Design the rear wall of a bench machine's cabinet, with both rear corners. Power, nitrogen and vacuum enter here. Datum: middle of the wall's lower edge; x to the right as seen from the front, z up.

- Cabinet 585 wide, corner radius 50. The side panels end 78.5 before the rear face; the top plate's underside is at z 283.5.
- Fan, 80 square, at (-110, 195): four M4 at 71.5. Fingers must not reach its blades.
- Mains inlet at (135, 85): body 27 x 47, two M3 screws 40 apart, driven from outside.
- Recess for a catch pot at (-23, 177), 80 x 116 inside.
- Hose unions M14 at (35, 147), (0, 85), (-35, 85) and (-225, 197).
- Gas regulator with an M28 neck at (35, 85).
- Room air with solvent vapour, 18 to 28 °C.
- 60 machines a year, one each.

At 60 a year a press tool for this wall isn't worth its price. It is laser cut from 1.5 mm DC01 with all its openings, and the two 50 mm corners are then rolled. One sheet thus makes the wall and both corners, with no seam at the back. It is powder coated after the cabinet's end has been welded.

The outermost opening, for the union at x -225, ends 10 mm before the corner begins, so rolling doesn't distort it. The side legs stop 0.5 mm short of the side panels.

The fan's grille is cut into the wall itself: eight slots, 5 mm wide, with 4 mm bars between them. A 12 mm test finger can't pass, and about 2,450 mm² stay open.

The mains inlet is screwed on from outside, so its two holes are 4.2 mm for clinched M3 nuts. The round holes are 0.5 mm larger than the threads of unions and regulator.

The part in CadQuery (millimetres):

```python
"""Rear wrap.

The solid's x and z start at the brief's datum, but its y starts at the machine's middle, 400 in front of the rear face.
The heights among the constants are the machine's: they count from the bench, 65 below the wall's lower edge.
"""

import math
import cadquery as cq

CLEARANCE = {2.5: 2.9, 3: 3.4, 4: 4.5, 5: 5.5, 6: 6.6, 8: 9}
CLINCH = {3: (4.2, 6.3, 1.5), 4: (5.4, 7.9, 2)}  # self-clinching nuts: hole, across, high
CLINCH_HOLE = {d: sizes[0] for d, sizes in CLINCH.items()}
WIDTH, LENGTH, CORNER_R = 585, 800, 50
SKIN = 1.5
BOTTOM, TOP = 65, 350
END_Y = LENGTH / 2
SEAM_Y = 322
FAN_X = -110
FAN_Z = 260
FAN = 80
FAN_HOLES = 71.5
INLET_X, SERVICE_Z, INLET_WINDOW, INLET_HOLES = 135, 150, (28, 48), 40
UNIONS = [(35, 212), (0, SERVICE_Z), (-35, SERVICE_Z), (-225, 262)]
UNION_THREAD = 14
NICHE_X = -23
NICHE_Z = 242
NICHE_W = 80
NICHE_H = 116
REGULATOR_THREAD = 28


def row(middle, pitch, count):
    return [middle + pitch * (k - (count - 1) / 2) for k in range(count)]


# an end wall with its two rolled corners
wrap = (
    cq.Workplane("XY", origin=(0, SEAM_Y, 0))
    .box(WIDTH, END_Y - SEAM_Y, TOP - SKIN - BOTTOM, centered=(True, False, False))
    .edges("|Z and >Y")
    .fillet(CORNER_R)
    .faces("<Y or <Z or >Z")
    .shell(-SKIN)
)

# the outside of the rear wall, drawn in the machine's x and z
rear = cq.Workplane("XZ", origin=(0, END_Y, -BOTTOM))

for v in row(0, 9, 8):  # fan grille
    reach = math.sqrt((FAN / 2 - 4) ** 2 - v ** 2)
    wrap = wrap.cut(rear.center(FAN_X, FAN_Z + v).slot2D(2 * reach + 5, 5).extrude(SKIN))

inlet = rear.center(INLET_X, SERVICE_Z).rect(*INLET_WINDOW).extrude(SKIN).edges("|Y").fillet(1)
niche = rear.center(NICHE_X, NICHE_Z).rect(NICHE_W, NICHE_H).extrude(SKIN).edges("|Y").fillet(4)
unions = rear.pushPoints(UNIONS).circle((UNION_THREAD + 0.5) / 2).extrude(SKIN)
regulator = rear.center(UNIONS[0][0], SERVICE_Z).circle((REGULATOR_THREAD + 0.5) / 2).extrude(SKIN)
fan_screws = (
    rear.center(FAN_X, FAN_Z)
    .rarray(FAN_HOLES, FAN_HOLES, 2, 2)
    .circle(CLEARANCE[4] / 2)
    .extrude(SKIN)
)
inlet_screws = (
    rear.center(INLET_X, SERVICE_Z)
    .rarray(INLET_HOLES, 1, 2, 1)
    .circle(CLINCH_HOLE[3] / 2)
    .extrude(SKIN)
)

wrap = wrap.cut(inlet).cut(niche).cut(unions).cut(regulator).cut(fan_screws).cut(inlet_screws)

result = wrap
```
